Two scrubbing brushes of a floor robot hang from this deck, which is raised and lowered as one. 3,000 a year.

Zero is midway between the brush axes, x sideways, y rearward, in mm.
- Brush gearmotors stand on top at ±117, 0. Each has a 45 pilot, 3 high, and four M6 threads on an 80 circle, one of them straight outward.
- Two M6 guide rods at 0, ±28 lift and press the deck.
- A link channel stands on top, ±28 wide, from y −71 to −38. It is welded on.
- Water nozzles, M10: ±69, −48.
- A rubber skirt hugs each brush at radius 120. Its M5 screws are at radius 111, 40° and 120° either side of straight outward.

When raised, about 7 kg hang at each brush axis. Detergent and grit spray the underside all shift.

Constant detergent spray would creep under any coating at the hole edges, so the deck is bare 304. As everything mounts on one level, it stays a flat laser-cut blank without bends.

The outline follows the skirts: two discs of 120 mm radius. Where they meet they would leave a waist of only 53 mm, just where the guide rods pull. A rectangle of 80 × 144 mm fills it. Its 144 mm also carry the channel's foot, which reaches 71 mm from the middle.

Raised, each side bends the middle with 7 × 9.81 N × 117 mm = 8.0 N·m. The 144 mm width less two rod holes, 3 mm thick, has 197 mm³, so the stress is 41 MPa. A jolt may double that. Three millimetres also match the motors' pilots, which sit in 45.4 mm holes and centre the brushes, while the 6.6 mm screw holes only clamp.

CAD program (CadQuery, mm):

```python
"""Deck plate. The point midway between the brush axes lies at x 0, y -105 here, and the plate's underside at z 68."""

import math

import cadquery as cq

SIDES = (1, -1)
CLEARANCE = {3: 3.4, 4: 4.5, 5: 5.5, 6: 6.6, 8: 9, 10: 11}  # ISO 273 medium
BRUSH_X = 117
BRUSH_Y = -105
DECK_Z = 68
DECK_T = 3
DECK_R = 120
DECK_TOP = DECK_Z + DECK_T
MOTOR_PCD = 80
SKIRT_SCREW_R = 111
GUIDE_Y = 28


def paired(points):
    """The points, and their mirror images across the middle plane."""
    return [(s * x, y) for s in SIDES for x, y in points]


def around_brush(radius, angles):
    """Points about the brush axis on the +x side."""
    return [
        (BRUSH_X + radius * math.cos(math.radians(a)), radius * math.sin(math.radians(a)))
        for a in angles
    ]


# Hole centres, measured from the point midway between the brush axes
BRUSHES = paired([(BRUSH_X, 0)])
MOTOR_HOLES = paired(around_brush(MOTOR_PCD / 2, (0, 90, 180, 270)))
SKIRT_HOLES = paired(around_brush(SKIRT_SCREW_R, (-120, -40, 40, 120)))
NOZZLES = paired([(BRUSH_X - 48, -48)])
GUIDES = [(0, s * GUIDE_Y) for s in SIDES]

deck = cq.Workplane("XY", origin=(0, BRUSH_Y, DECK_Z)).rect(80, 144).extrude(DECK_T)
for s in SIDES:
    deck = deck.union(
        cq.Workplane("XY", origin=(s * BRUSH_X, BRUSH_Y, DECK_Z)).circle(DECK_R).extrude(DECK_T)
    )

deck = (
    deck.faces(">Z")
    .workplane(origin=(0, BRUSH_Y, DECK_TOP))
    .pushPoints(BRUSHES)
    .hole(2 * 22.7)  # pilots of the gear cases
    .pushPoints(MOTOR_HOLES)
    .hole(CLEARANCE[6])
    .pushPoints(GUIDES)
    .hole(6.2)
    .pushPoints(SKIRT_HOLES)
    .hole(CLEARANCE[5])
    .pushPoints(NOZZLES)
    .hole(10.5)
)

result = deck
```
